Each of a thicknesser's four leadscrews has a sprocket at its foot, and one chain makes them all turn by the same amount. The sprockets must therefore be identical; 16,000 a year.

Heights from the chain's middle, distances from the screw's axis:

- Chain 05B: 8 mm pitch, 5 mm rollers, 3 mm between inner plates, plates 7.1 mm high.
- Screw end: Ø7.9 with a flat 3 mm from the axis, from 1 mm below to 6.3 mm above; M6 thread under it.
- Sheet base overhead, at 6.5 mm.
- Side plate 16 mm away, which the chain must clear.
- Torque up to 0.8 N m, by hand, in either direction.

The side plate sets the size. With eight teeth the pitch radius is 10.45 mm and the chain's plates reach 14 mm, 2 mm short of it. Nine teeth would leave 0.75 mm, too little for a slack chain, and ten would touch. At 10.45 mm, 0.8 N m is a chain pull of 77 N.

Sintered steel gives thousands of equal teeth and a shaped bore without machining. It also puts the flat at the same angle to the teeth on every piece.

The teeth are 2.7 mm wide, to run freely between the plates. A 12 mm hub goes up 6.3 mm, to the top of the flat: there the bore's own flat meets the full round of the screw and stops. A nut on the M6 thread pulls it up against that step, and the hub still clears the base by 0.2 mm. Below, the hub goes down 3.3 mm, where the nut meets it.

The part in OpenSCAD (millimetres):

```openscad
// Lift sprocket.

$fn = 96;

LIFT_CHAIN = [8, 5, 3, 7.1, 136];
LIFT_TEETH = 8;
LIFT_CHAIN_Z = 136.5;
LEAD_FLAT = 3;
LEAD_FLAT_TOP = 142.8;

chain = LIFT_CHAIN;
teeth = LIFT_TEETH;
hub = 12;
below = 3.3;
above = LEAD_FLAT_TOP - LIFT_CHAIN_Z;

function polar(r, angle, centre = [0, 0]) = centre + r * [cos(angle), sin(angle)];

function arc(r, from, to, centre) =
    let (n = ceil(abs(to - from) * $fn / 360))
    [for (i = [0:n]) polar(r, from + (to - from) * i / n, centre)];

function inner_points(points) = [for (i = [1:len(points) - 2]) points[i]];

function pitch_radius(chain, teeth) = chain[0] / 2 / sin(180 / teeth);

module d_bore(d, height) {
    intersection() {
        circle(d = d);
        translate([-d, -d]) square([2 * d, d + height]);
    }
}

// A roller's seat lies along +x.
module sprocket_teeth(chain, teeth) {
    pitch = chain[0];
    seat = chain[1] / 2 + 0.04;
    r = pitch_radius(chain, teeth);
    flank = pitch - seat;
    step = 360 / teeth;
    rise = acos(0.6 * pitch / flank);

    polygon([
        for (k = [0:teeth - 1])
            let (
                a = polar(r, k * step),
                b = polar(r, (k + 1) * step),
                way = (k + 0.5) * step + 90
            )
            each concat(
                arc(flank, way + 180, way + 180 + rise, b),
                arc(flank, way - rise, way, a),
                inner_points(arc(seat, way + 180, way + step, b))
            )
    ]);
}

difference() {
    union() {
        linear_extrude(height = chain[2] - 0.3, center = true)
            sprocket_teeth(chain, teeth);
        translate([0, 0, -below])
            cylinder(d = hub, h = below + above);
    }
    linear_extrude(height = 40, center = true)
        d_bore(8, LEAD_FLAT + 0.03);
}
```
